This lid closes a centrifuge rotor that runs at 20,000 rpm. Datum: the rotor's flat rim, 135 mm across, and its axis.

- Rim: bore 122 mm, straight for 3.5 mm down. A sealing ring in the rim is squeezed by the lid's flat face.
- Centre post: 26 mm across, top 2.5 mm below datum. It carries a 1.5 mm cord ring in a 23.7 mm groove, centred 4.6 mm below datum; squeeze it 15 to 20%.
- Clamp: a washer bears 4.5 mm above datum, pressed with 1.1 kN on a ring 28.4 to 38.4 mm across.
- Lifter: a 12.7 mm journal passes through. Its 14.3 mm shoulder sits 3.5 mm below datum and must rise 4 mm before lifting the lid.
- Tube caps reach 7 mm below datum at 54 mm radius.

Air must enter as soon as the washer lifts. Expect 121 °C steam and ethanol. We need 600 a year.

At 20,000 rpm a bored disc of 67.5 mm radius sees 0.83 × 2810 × 2094² × 0.0675² = 47 MPa, which 7075-T6 carries easily. The lid is round but for one small vent, so it is turned from bar, drilled for the vent, then anodised.

A 121.8 mm lip, 3.5 mm deep, centres it in the rim with 0.2 mm of play. That lip ends above the post's ring, so a central boss reaches 7 mm down. Its 26.2 mm recess leaves 1.25 mm for the 1.5 mm cord, a squeeze of about 16%. The recess has a tapered mouth to lead the ring in and a 27.5 mm run-out groove at its floor for the boring tool.

The recess floor lies 0.5 mm above the datum, which gives the lifter its 4 mm. The centre hole is 12.9 mm, so the shoulder catches 0.7 mm all round.

A 2.4 mm vent, countersunk to 3 mm, sits at 16.7 mm radius. That is the middle of the pressed ring, so the washer shuts it, and it opens into the bowl outside the recess.

The model, in build123d:

```python
"""Lid."""

from build123d import *

COLLAR_R = 67.5
RIM_BORE_R = 61
POST_D = 26
LID_T, LIP_R, LIP_H = 4.5, RIM_BORE_R - 0.1, 3.5
BOSS_R, BOSS_H = 25.5, 3.5
RECESS_D, RECESS_DEPTH = POST_D + 0.2, 7.5
RUN_OUT_D, RUN_OUT_W = 27.5, 2  # at the floor of the recess
VENT_D, VENT_MOUTH_D, VENT_R, VENT_ANGLE = 2.4, 3, 16.7, -36  # shut by the washer while it is pressed down
BOSS_Z = -LIP_H - BOSS_H
RECESS_Z = BOSS_Z + RECESS_DEPTH
JOURNAL_D = 12.7
LID_HOLE_D = JOURNAL_D + 0.2
LID_UNDERSIDE = [(BOSS_R, BOSS_Z), (BOSS_R + BOSS_H, -LIP_H, 0.5), (LIP_R, -LIP_H, 0.8), (LIP_R, 0, 0.5), (COLLAR_R, 0, 0.6)]
LID_EDGE = (COLLAR_R, LID_T, 1)
LID_RECESS = [(RECESS_D / 2 + 0.4, BOSS_Z), (RECESS_D / 2, BOSS_Z + 1.1), (RECESS_D / 2, RECESS_Z), (LID_HOLE_D / 2, RECESS_Z)]
ON_END = (Align.CENTER, Align.CENTER, Align.MIN)


def half_section(*corners):
    """The sketch of a turned shape, on the XZ plane."""
    with BuildSketch(Plane.XZ) as section:
        Polygon(*[corner[:2] for corner in corners], align=None)
        for r, z, *rounded in corners:
            if rounded:
                fillet(section.vertices().sort_by_distance((r, z, 0))[0], *rounded)
    return section.sketch


with BuildPart() as lid:
    revolve(half_section(*LID_UNDERSIDE, LID_EDGE, (LID_HOLE_D / 2, LID_T), *LID_RECESS[::-1]))
    with Locations((0, 0, RECESS_Z - RUN_OUT_W)):
        Cylinder(RUN_OUT_D / 2, RUN_OUT_W, align=ON_END, mode=Mode.SUBTRACT)
    with Locations((0, 0, LID_T)), PolarLocations(VENT_R, 1, VENT_ANGLE):
        CounterSinkHole(VENT_D / 2, VENT_MOUTH_D / 2, counter_sink_angle=90)

result = lid.part
```
